A small worm gear motor rides on a 16 mm line shaft that shifts the top of an X-ray table sideways. Something must stop its housing from turning with the shaft. The motor's mounting face has four M5 threads on a 44 mm square about the shaft, and the shaft runs on through that face.

Measured from the shaft's axis, the nearest frame member is a steel tube parallel to the shaft, 40 mm wide. Its middle lies 105 mm to the front and its top face 41.5 mm below; it can be tapped M5. In front of the motor's face, 83 mm are free over the tube and 30 mm round the shaft. The motor gives 20 N m, and 27 N m at its peak, in both directions. Dry, indoors, 200 pieces a year.

At 105 mm from the shaft, the peak torque becomes 27 / 0.105 = 257 N up or down on the tube. That is little enough for one piece of bent sheet: 4 mm S235, laser-cut, bent once and zinc-plated.

The upright face is a 62 mm wide pad on the motor with four 5.5 mm holes and a 30 mm hole that clears the shaft. From there it runs to the front as a plate standing on edge, stiff in the direction of the force.

Over the tube it bends into a foot 28 mm wide and 56 mm long, pointing away from the motor, where the space is free. Two M5 screws hold it, 22 and 45 mm from the motor's face. Taken at their mean distance, the load bends the foot with 257 x 33.5 / 75 = 115 MPa, about half the steel's yield. The foot's lower face lies exactly 41.5 mm under the shaft, so the motor is not pulled out of line.

The part in build123d (millimetres):

```python
"""Torque arm."""

from build123d import *

DOWN = (0, 0, -1)
LEFT = (-1, 0, 0)
RIGHT = (1, 0, 0)


def grid(us, vs):
    return [(u, v) for u in us for v in vs]


def pair(half, middle=0):
    return [middle - half, middle + half]


CLEAR = {3: 3.4, 4: 4.5, 5: 5.5, 6: 6.6, 8: 9, 10: 11, 12: 13.5, 14: 15.5, 16: 17.5}
GRINDING = 0.5
CROSS_H = 100
CROSS_FOOT = 30
CROSS_TOP = CROSS_FOOT + CROSS_H - GRINDING
TIE_Y = -390
TIE_H = 60
LINE_Y = -285
LINE_Z = CROSS_TOP + 2
TORQUE_ARM_T = 4
TORQUE_ARM_SCREWS = grid((-22, -45), [TIE_Y - LINE_Y])
WORM_HOLES = grid(pair(22), pair(22))
WORM_COLLAR = (30, 16)
HIGH = (Align.CENTER, Align.CENTER, Align.MAX)


def at(points, x=None, y=None, z=None):
    """Points of a flat pattern on the plane where one coordinate is given."""
    return [(x, u, v) if x is not None else (u, y, v) if y is not None else (u, v, z) for u, v in points]


def facing(point, way):
    """A place whose z points along way."""
    return Plane(point, x_dir=(0, 1, 0) if abs(way[0]) > 0.9 else Vector(1, 0, 0) - Vector(way) * way[0], z_dir=way).location


def drill(points, way, d, depth):
    """Holes that are entered from the side way."""
    with Locations(*[facing(p, way) for p in points]):
        Cylinder(d / 2, depth, align=HIGH, mode=Mode.SUBTRACT)


def outline(points, radius=0, mode=Mode.ADD):
    """A polygon with rounded corners; a third number is a corner's own radius."""
    corners = [p[:2] for p in points]
    if sum(a[0] * b[1] - a[1] * b[0] for a, b in zip(corners, corners[1:] + corners[:1])) < 0:
        corners.reverse()
    face = Face(Wire.make_polygon([(*p, 0) for p in corners]))
    for p in points:
        if r := p[2] if len(p) > 2 else radius:
            face = face.fillet_2d(r, [face.vertices().sort_by_distance((*p[:2], 0))[0]])
    add(face, mode=mode)


def inset(points, distance):
    """An open polyline moved to its left, with mitred corners."""
    ways = [(Vector(*b[:2]) - Vector(*a[:2])).normalized() for a, b in zip(points, points[1:])]
    normals = [Vector(-w.Y, w.X) for w in [ways[0], *ways, ways[-1]]]
    moved = [Vector(*p[:2]) + (m + n) * (distance / (1 + m.dot(n))) for p, m, n in zip(points, normals, normals[1:])]
    return [(p.X, p.Y) for p in moved]


def strip(points, t, radius):
    """The section of bent sheet: it lies to the left of the points; radius is the inner one of each bend, or a point's third number."""
    turns = [0, *[(b[0] - a[0]) * (c[1] - b[1]) - (b[1] - a[1]) * (c[0] - b[0]) for a, b, c in zip(points, points[1:], points[2:])], 0]
    radii = [p[2] if len(p) > 2 else radius for p in points]
    near = [(*p[:2], turn and r + t * (turn > 0)) for p, turn, r in zip(points, turns, radii)]
    far = [(*p, turn and r + t * (turn < 0)) for p, turn, r in zip(inset(points, t), turns, radii)]
    outline(near + far[::-1])


def flange(a, b, out, up, t, height, radius=None):
    """A square flange along the sheet's edge from a to b. The bend, of inner radius t unless one is given, goes on along out and turns toward up."""
    plane, r = Plane(a, x_dir=out, z_dir=Vector(out).cross(Vector(up))), radius or t
    with BuildSketch(plane) as section:
        strip([(-t, 0), (r + t, 0), (r + t, height)], t, r)
    extrude(section.sketch, amount=(Vector(b) - Vector(a)).length, dir=Vector(b) - Vector(a))


t, tie, foot = TORQUE_ARM_T, TIE_Y - LINE_Y, CROSS_FOOT + TIE_H - LINE_Z
with BuildPart() as arm:
    with BuildSketch(Plane.YZ):
        outline([(tie - 14, foot + 2 * t), (tie + 14, foot + 2 * t), (tie + 14, foot + 3 * t), (31, foot + 3 * t, 5), (31, 31, 5), (-31, 31, 5), (-31, 12), (tie - 14, foot + 28, 5)])
    extrude(amount=t, dir=LEFT)
    flange((0, tie - 14, foot + 2 * t), (0, tie + 14, foot + 2 * t), DOWN, LEFT, t, 56)
    drill([(0, 0, 0)], RIGHT, WORM_COLLAR[0], t)
    drill(at(WORM_HOLES, x=0), RIGHT, CLEAR[5], t)
    drill(at(TORQUE_ARM_SCREWS, z=foot), DOWN, CLEAR[5], t)

result = arm.part
```
